Foot of a six-axis robot arm; 600 a year. Heights are from the mounting face, angles from the supply socket.
- Stand: four M8 bolts at 45°, 135° and so on, two Ø6 dowels at 90° and 270°, all on Ø146. Stay within Ø190.
- First joint: a sleeve, bore Ø104, outside Ø114.4, reaches from 52 up to a face at 63. Sixteen M4 screws come in radially at 57.2, every 22.5° from 0°. A Ø4 × 10 dowel at radius 48, 33.75°, stands 4 out of the base. A 103.5 × 1.5 O-ring seals the sleeve's edge. Screw heads and cable need Ø85 free inside.
- Supply socket: axis at 24, flange 34 × 30, M3 screws at 26 × 22, body Ø20.4 × 20, hood 9 long, ending about flush with the foot.
- Cover below: Ø130 × 1.52, four M3 on Ø120 from 22.5°, heads 1.65 high, clear of the stand.
- Load: 250 N·m tilting, 200 N·m twisting. Dust and splashes.

The shape is a wide foot, a hollow neck and a block for the socket. Milled from solid it would be mostly chips, and 600 a year don't justify a die, so it is sand cast in A356, then turned and milled where it mates.

The foot is Ø170 and 23 thick, which leaves room for an Ø18 spot face under each M8 washer. Tilting loads the worst bolt with 250 / (2 × 0.073) = 1.7 kN.

The neck is about Ø120 with 7 mm of wall. It narrows inside to an Ø88 bore under the spigot, whose 8 mm wall holds the M4 threads. There 250 N·m gives about 5 MPa before the threads are taken off, so casting sets the walls, not strength.

The socket sits in a pocket 9 mm deep, which keeps its hood level with the rim; the block is 42 wide at the top and leaves at least 3.5 mm beside the pocket. Underneath, a recess 4 mm deep takes the cover and its screw heads.

The part in CadQuery (millimetres):

```python
"""Base."""

import math
import cadquery as cq

SHOULDER_HEIGHT = 122
UPPER_ARM_OFFSET = 140.5  # from the base axis, sideways
PITCH = {2: 0.4, 2.5: 0.45, 3: 0.5, 4: 0.7, 6: 1, 8: 1.25}
CLEARANCE = {2: 2.4, 3: 3.4, 4: 4.5, 8: 9}
SPIGOT_PLAY = 0.01  # so little that the radial screws close it with a small part of their preload
EDGE = 0.5  # lead-in chamfer
SEAM = 0.2  # between a sleeve and the shoulder that it covers
DRILL_POINT = 118

# Spigot of the large joint
SCREW = 4  # carries the joint's load
DOWEL = 4
SHOULDER = 70.3
SPIGOT_D, SPIGOT_BORE = 104, 88
SPIGOT_END = 81.5
SPIGOT_LENGTH = SPIGOT_END - SHOULDER
SPIGOT_DOWEL_R, SPIGOT_DOWEL_ANGLE = 48, 33.75
SPIGOT_DOWEL_DEPTH = 6
SLEEVE_END = SPIGOT_END - UPPER_ARM_OFFSET - SPIGOT_LENGTH + SEAM
RADIAL_COUNT = 16
RADIAL_FROM_SHOULDER = 5.4

DRAFT, CAST_FILLET = 1, 2.5
FOOT_D, FOOT_HEIGHT, NECK_D = 170, 23, 120
NECK_TOP = SHOULDER_HEIGHT + SLEEVE_END - SEAM
BASE_FACE = NECK_TOP + SPIGOT_LENGTH
ANCHOR_CIRCLE, ANCHOR, ANCHOR_SPOT_D, ANCHOR_SPOT_DEPTH = 146, 8, 18, 1  # the spot face takes an ISO 7089 washer
ANCHOR_DOWEL = 6
BLOCK_WIDTH, BLOCK_TOP = 42, 44
BASE_ROOM_D, BASE_ROOM_TOP = 108, 40
COVER_D = 130
COVER_RECESS = 4
COVER_CIRCLE = 120
COVER_ANGLE = 22.5
INLET_Z, INLET_SEAT, INLET_HOLE = 24, 76, 21  # the socket lies sunk in the block
INLET_FLANGE = (34, 30, 2.5)
INLET_SCREWS = (26, 22)
INLET_CORNER = 4
INLET_POCKET = (INLET_FLANGE[0] + 1, INLET_FLANGE[1] + 1)
COVER_THREAD_DEPTH = 8


def tan(degrees):
    return math.tan(math.radians(degrees))


def turned(points):
    """A profile of (radius, z), revolved about z."""
    return cq.Workplane("XZ").polyline(points).close().revolve(360, (0, 0, 0), (0, 1, 0))


def drill_depth(thread, depth):
    return depth + 3 * PITCH[thread]


def blind_hole(d, depth, pilot_d, pilot_depth):
    """A hole from z = 0 down, with its pilot hole and the drill's point."""
    tip = pilot_depth + pilot_d / 2 / tan(DRILL_POINT / 2)
    return turned([(0, -tip), (pilot_d / 2, -pilot_depth), (pilot_d / 2, -depth), (d / 2, -depth), (d / 2, 1), (0, 1)]).val()


def tapped_hole(thread, depth):
    return blind_hole(thread, depth, thread - PITCH[thread], drill_depth(thread, depth))


def reamed_hole(d, depth):
    return blind_hole(d, depth, d - 0.2, depth + 1)


def base_skin(top):
    """Foot, neck and connector block, with their draft."""
    foot, neck = FOOT_D / 2, NECK_D / 2
    block = (
        cq.Workplane("XY")
        .center(FOOT_D / 2, 0)
        .rect(FOOT_D / 2, BLOCK_WIDTH + 2 * BLOCK_TOP * tan(DRAFT))
        .extrude(BLOCK_TOP, taper=DRAFT)
    )
    body = turned([
        (0, 0),
        (FOOT_D, 0),
        (FOOT_D, FOOT_HEIGHT),
        (neck + 1.2, FOOT_HEIGHT),
        (neck + 0.2, FOOT_HEIGHT + 1),
        (neck + 0.2 - (top - FOOT_HEIGHT - 1) * tan(DRAFT), top),
        (0, top),
    ])
    rim = [(foot + (FOOT_HEIGHT / 2 - z) * tan(DRAFT), z) for z in (0, top)]
    return block.union(body).intersect(turned([(0, 0), *rim, (0, top)]))


def base_room(top):
    """The cast hollow, which narrows under the spigot"""
    r, narrow = BASE_ROOM_D / 2, SPIGOT_BORE / 2 - 1.5
    knee = r - BASE_ROOM_TOP * tan(2 * DRAFT)
    throat = BASE_ROOM_TOP + (knee - narrow) * tan(35)
    room = turned([
        (0, 0),
        (r, 0),
        (knee, BASE_ROOM_TOP),
        (narrow, throat),
        (narrow - (top - throat) * tan(2 * DRAFT), top),
        (0, top),
    ])
    return room.edges("%CIRCLE").edges(cq.selectors.RadiusNthSelector(-2)).fillet(2 * CAST_FILLET)


# Spigot, from the shoulder to the end face
spigot = (
    cq.Workplane("XY", origin=(0, 0, NECK_TOP))
    .circle((SPIGOT_D - SPIGOT_PLAY) / 2)
    .extrude(SPIGOT_LENGTH)
    .faces(">Z")
    .edges()
    .chamfer(EDGE)
)

base = (
    base_skin(NECK_TOP)
    .union(spigot)
    .cut(base_room(NECK_TOP))
    .cut(cq.Workplane("XY").circle(SPIGOT_BORE / 2).extrude(BASE_FACE))
    .cut(cq.Workplane("XY").circle(COVER_D / 2 + 0.5).extrude(COVER_RECESS))
)

# Radial screws and dowel of the spigot
radial_hole = cq.Solid.makeCylinder(SCREW / 2, (SPIGOT_D - SPIGOT_BORE) / 2 + 2, cq.Vector(0, 0, 0), cq.Vector(1, 0, 0))
dowel_hole = reamed_hole(DOWEL, SPIGOT_DOWEL_DEPTH)
dowel_angle = math.radians(SPIGOT_DOWEL_ANGLE)
base = (
    base.copyWorkplane(cq.Workplane("XY", origin=(0, 0, NECK_TOP + RADIAL_FROM_SHOULDER)))
    .polarArray(SPIGOT_BORE / 2 - 1, 0, 360, RADIAL_COUNT)
    .cutEach(lambda loc: radial_hole.moved(loc), True)
    .copyWorkplane(cq.Workplane("XY", origin=(0, 0, BASE_FACE)))
    .pushPoints([(SPIGOT_DOWEL_R * math.cos(dowel_angle), SPIGOT_DOWEL_R * math.sin(dowel_angle))])
    .cutEach(lambda loc: dowel_hole.moved(loc), True)
)

# Cover screws, from below, where angles run the other way
thread = tapped_hole(3, COVER_THREAD_DEPTH)
base = (
    base.copyWorkplane(cq.Workplane(cq.Plane((0, 0, COVER_RECESS), (1, 0, 0), (0, 0, -1))))
    .polarArray(COVER_CIRCLE / 2, -COVER_ANGLE, 360, 4)
    .cutEach(lambda loc: thread.moved(loc), True)
)

# Anchor screws and dowels
foot_top = cq.Workplane("XY", origin=(0, 0, FOOT_HEIGHT))
base = (
    base.copyWorkplane(foot_top)
    .polarArray(ANCHOR_CIRCLE / 2, 45, 360, 4)
    .cboreHole(CLEARANCE[ANCHOR], ANCHOR_SPOT_D, ANCHOR_SPOT_DEPTH)
    .copyWorkplane(foot_top)
    .polarArray(ANCHOR_CIRCLE / 2, 90, 360, 2)
    .hole(ANCHOR_DOWEL)
)

# Inlet
inlet_face = cq.Workplane("YZ", origin=(INLET_SEAT, 0, INLET_Z))
pocket = inlet_face.rect(*INLET_POCKET).extrude(FOOT_D / 2).edges("|X").fillet(INLET_CORNER)
base = (
    base.cut(pocket)
    .copyWorkplane(inlet_face)
    .pushPoints([(0, 0)])
    .hole(INLET_HOLE, INLET_SEAT - SPIGOT_BORE / 2)
    .copyWorkplane(inlet_face)
    .rarray(*INLET_SCREWS, 2, 2)
    .cutEach(lambda loc: thread.moved(loc), True)
)

result = base
```
